We need the low rail that ties the front and rear legs at each end of a bench and holds one end of the long stretcher.

Datum: the rail's axis, midway between the legs and 100 mm above the floor. Along the axis, the legs have flats at ±140.5 mm, each with a 24 mm hole whose mouth is rounded by 2 mm and whose floor is at ±177.5 mm. The stretcher arrives level and square to the rail at its middle. Its round tenon is 23.8 mm across and must stop 12 mm beyond the rail's axis. Its collar, 28 mm across, ends 29 mm short of the axis. A 2.5 x 45 mm nail with a 4 mm head, driven from below, pins the tenon.

A foot on the stretcher sends up to 500 N down into this rail, or twists it by about 40 N m. The bench stands under a roof, but the air is damp, and wet shoes touch the rail. Make 600 a year.

The stretcher's collar leaves 29 mm from the axis, so a 56 mm pole fits with 1 mm to spare. It is teak, left bare, with its tenons turned on the lathe. The pole is sapwood, which lacks the heartwood's resistance to rot, so the bench must stay under its roof and the rail must dry between wettings.

The stretcher's hole is 24 mm across and 40 mm deep. Its flat floor stops the tenon at the required place and leaves 16 mm of wood behind its middle. The hole lies at mid-height, where vertical bending is least felt: 500 x 281 / 4 = 35 N m gives little more than 2 MPa.

Twist matters more. Each end tenon, 23.8 mm across and 36 mm long, takes 20 N m, which is about 0.6 MPa in the glue on its wall and 8 MPa of shear in its wood, to be proved by test.

The shoulders are rounded by 8 mm, to a 40 mm face, because the leg curves away beside its narrow flat. One recess underneath takes the head of a nail that crosses the stretcher's tenon, out of sight.

CAD program (FreeCAD, mm):

```python
"""Lower end rail."""

from math import sqrt

import FreeCAD as App
import Part
from FreeCAD import Vector

LEG_D = 60  # legs and rails are straight, without the knots and crooks that differ from branch to branch
SPAN_Y = 335
RAIL_D = 56
SHOULDER_R = 8  # an end rail's rounded end
END_JOINT = (24, 40)
SPOT_DEPTH = 3
GLUE_GAP, TIP_GAP = 0.2, 1  # off a tenon's diameter and length
COVE_R = 2  # a tenon's root and tip, and a mortise's mouth
RECESS_D = 4.5
RECESS_DEPTH = 2.5
PIN_OFF = 12  # the stretcher's tenon is nailed straight across, this far from the rail's axis


def tenon(span, post_d, joint, sunk=SPOT_DEPTH, tip_gap=TIP_GAP):
    """Radius, root and tip of a tenon, from the middle of a pole that spans two posts."""
    drill, depth = joint
    face = (span - post_d) / 2
    return (drill - GLUE_GAP) / 2, face + sunk, face + depth - tip_gap


END_TENON = tenon(SPAN_Y, LEG_D, END_JOINT)
LOWER_PINS = [(0, PIN_OFF, -sqrt(RAIL_D ** 2 / 4 - PIN_OFF ** 2))]


def mortise(joint, sunk):
    """A flat-bottomed hole down Y from the origin, with a rounded mouth that lies so far sunk."""
    r, depth = joint[0] / 2, joint[1]
    bow = COVE_R * (1 - sqrt(0.5))
    sides = Part.makePolygon([
        Vector(0, -sunk, r + COVE_R),
        Vector(0, 1, r + COVE_R),
        Vector(0, 1, 0),
        Vector(0, -depth, 0),
        Vector(0, -depth, r),
        Vector(0, -sunk - COVE_R, r),
    ])
    mouth = Part.Arc(
        Vector(0, -sunk - COVE_R, r),
        Vector(0, -sunk - bow, r + bow),
        Vector(0, -sunk, r + COVE_R),
    )
    profile = Part.Face(Part.Wire(sides.Edges + [mouth.toShape()]))
    return profile.revolve(Vector(0, 0, 0), Vector(0, 1, 0), 360)


def recesses(pins):
    """Shallow holes for the joint nails' heads."""
    return [
        Part.makeCylinder(RECESS_D / 2, 2 * RECESS_DEPTH, Vector(x, y, z - RECESS_DEPTH))
        for x, y, z in pins
    ]


def circles(shape, radius):
    """The circular edges of a given radius."""
    return [
        e for e in shape.Edges
        if isinstance(e.Curve, Part.Circle) and abs(e.Curve.Radius - radius) < 1e-6
    ]


def end_rail():
    """A pole along X with a rounded shoulder and a tenon at each end."""
    r, root, tip = END_TENON
    pole = Part.makeCylinder(RAIL_D / 2, 2 * root, Vector(0, 0, -root))
    pole = pole.fuse(Part.makeCylinder(r, 2 * tip, Vector(0, 0, -tip)))
    pole = pole.makeFillet(COVE_R, circles(pole, r))
    pole = pole.makeFillet(SHOULDER_R, circles(pole, RAIL_D / 2))
    # turn Z to X and X to Y, so that the seam runs along the top, through the mortise
    return pole.rotated(Vector(0, 0, 0), Vector(1, 1, 1), 120)


hole = mortise(END_JOINT, 0)
result = (
    end_rail()
    .cut(hole.translated(Vector(0, RAIL_D / 2, 0)))
    .cut(recesses(LOWER_PINS))
)
Part.show(result)
```
